- Job: the main frame of a racing quadcopter, joining four motors to the electronics in the middle.
- Datum: centre of the top face, x toward the tail.
- Motors stand on top at (±67.2, ±67.2). Each foot has four M3 threads, 8 mm from its axis along x and y. Other motors, with one pair 9.5 mm out, must fit too. A 4 mm screw head on the motor's axis hangs 1.5 mm below each foot, and turns.
- Motor screws are 8 or 10 mm long, on 0.5 mm washers; windings start 4.5 mm above the foot.
- Electronics: M3 at (±15.25, ±15.25). Pod and battery: M3 at (±22, ±10.5).
- A speed controller 27 long and 13.2 wide lies toward each motor, centred 57 mm out.
- Loads: 8 N up at each motor; aim for 50 N on any outer end.
- Outdoors, 0 to 40 °C. No carbon-fibre sheet available. 2,000 a year.

Everything bolts to one flat piece, so I rout it from sheet, in glass-epoxy laminate (G10 or FR4) since carbon fibre is ruled out. The arms are 14 mm wide at the waist, to carry the controller, and about 28 mm at the motor.

Thickness is 4 mm. With a 0.5 mm washer an M3 × 8 screw then enters the motor by 3.5 mm and stops 1 mm short of the windings. At 5 mm, the 8 mm screw holds by only 2.5 mm and the 10 mm one touches them.

Flight thrust bends an arm to about 11 MPa. A 50 N knock at the tip, 70 mm beyond the narrowest section, gives about 100 MPa (3,500 N mm on a section modulus of 36 mm³). That is roughly the limit of phenolic laminate. Glass-epoxy bears about 340 MPa in bending along its weave, so that aim is met; it weighs about a third more than phenolic. The plate lies at 45° on the sheet, so that all four arms follow the weave. Large arcs of 39 and 43 mm radius join the arms and avoid a sharp root.

Slots 3.2 mm wide take both motor patterns, and a 7 mm hole clears the shaft screw. The outline is bevelled 0.6 mm on both faces. Each arm also has a 7 mm hole 16 mm beyond the motor axis.

The model, in build123d:

```python
"""X plate."""

from math import cos, radians, sin, tan
from build123d import *

DIAGONAL = 190
ARM = DIAGONAL / 2
PLATE_T, BEVEL = 4, 0.6  # glass-epoxy sheet (G10 or FR4), its weave along the arms
WAIST, WAIST_END, WAIST_R = 7, 68, 120
SHOULDER, SHOULDER_R = (95.5, 14.8), 14
POINT, POINT_R = 129, 6.5
SIDE_R, END_R = 39, 43  # the arcs between the arms: left and right, nose and tail
TIP_HOLE, TIP_HOLE_D = 111, 7
SHAFT_HOLE_D = 7
MOTOR_PITCH, MOTOR_PITCH_MAX = 16, 19  # M3 motor foot, 16 x 16; the slots also take 16 x 19
M3_CLEAR = 3.2
STACK_PITCH = 30.5  # M3 flight stack, 30.5 x 30.5
POST_X, POST_Y = 22, 10.5
ARM_ANGLES = (45, 135, 315, 225)  # rotors 1 to 4: rear right, front right, rear left, front left
SIGNS = ((1, 1), (-1, 1), (-1, -1), (1, -1))
POSTS = [(sx * POST_X, sy * POST_Y) for sx, sy in SIGNS]
STACK = [(sx * STACK_PITCH / 2, sy * STACK_PITCH / 2) for sx, sy in SIGNS]


def on_arm(angle, along, across=0):
    """Plan position of a point of the arm that points to this angle."""
    c, s = cos(radians(angle)), sin(radians(angle))
    return along * c - across * s, along * s + across * c


MOTORS = [on_arm(a, ARM) for a in ARM_ANGLES]


def rounded(corners):
    """A face from corners (x, y, radius)."""
    points = [Vector(x, y) for x, y, _ in corners]
    if sum(a.cross(b).Z for a, b in zip(points, points[1:] + points[:1])) < 0:
        return rounded(corners[::-1])
    edges, ends = [], []
    for k, (point, (_, _, r)) in enumerate(zip(points, corners)):
        back, on = (points[k - 1] - point).normalized(), (points[(k + 1) % len(points)] - point).normalized()
        half = radians(back.get_angle(on)) / 2
        ends.append((point + back * r / tan(half), point + (back + on).normalized() * r * (1 / sin(half) - 1), point + on * r / tan(half)))
    for k, (start, middle, end) in enumerate(ends):
        edges.append(Edge.make_line(ends[k - 1][2], start))
        if corners[k][2]:
            edges.append(Edge.make_three_point_arc(start, middle, end))
    return Face(Wire(edges))


def star(arm_corners, inset=0):
    """The four arms, each with these corners (along, across, radius), joined by the arcs at their roots."""
    corners = []
    for angle, root_r in zip((45, 135, 225, 315), (SIDE_R, END_R, SIDE_R, END_R)):
        corners += [(*on_arm(angle, along, across), r) for along, across, r in arm_corners]
        corners.append((*on_arm(angle, WAIST - inset, WAIST - inset), root_r + inset))
    return rounded(corners)


def plate_outline():
    side = [(WAIST_END, WAIST, WAIST_R), (*SHOULDER, SHOULDER_R)]
    return star([*((a, -b, r) for a, b, r in side), (POINT, 0, POINT_R), *side[::-1]])


outline = plate_outline()
with BuildPart() as plate:
    extrude(outline, -PLATE_T)
    chamfer(plate.edges().filter_by(Axis.Z, reverse=True), BEVEL)
    with BuildSketch():
        with Locations(*(on_arm(a, TIP_HOLE) for a in ARM_ANGLES)):
            Circle(TIP_HOLE_D / 2)
        with Locations(*MOTORS):
            Circle(SHAFT_HOLE_D / 2)
            with PolarLocations((MOTOR_PITCH + MOTOR_PITCH_MAX) / 4, 4):
                SlotCenterToCenter((MOTOR_PITCH_MAX - MOTOR_PITCH) / 2, M3_CLEAR)
        with Locations(*POSTS, *STACK):
            Circle(M3_CLEAR / 2)
    extrude(amount=-PLATE_T, mode=Mode.SUBTRACT)

result = plate.part
```
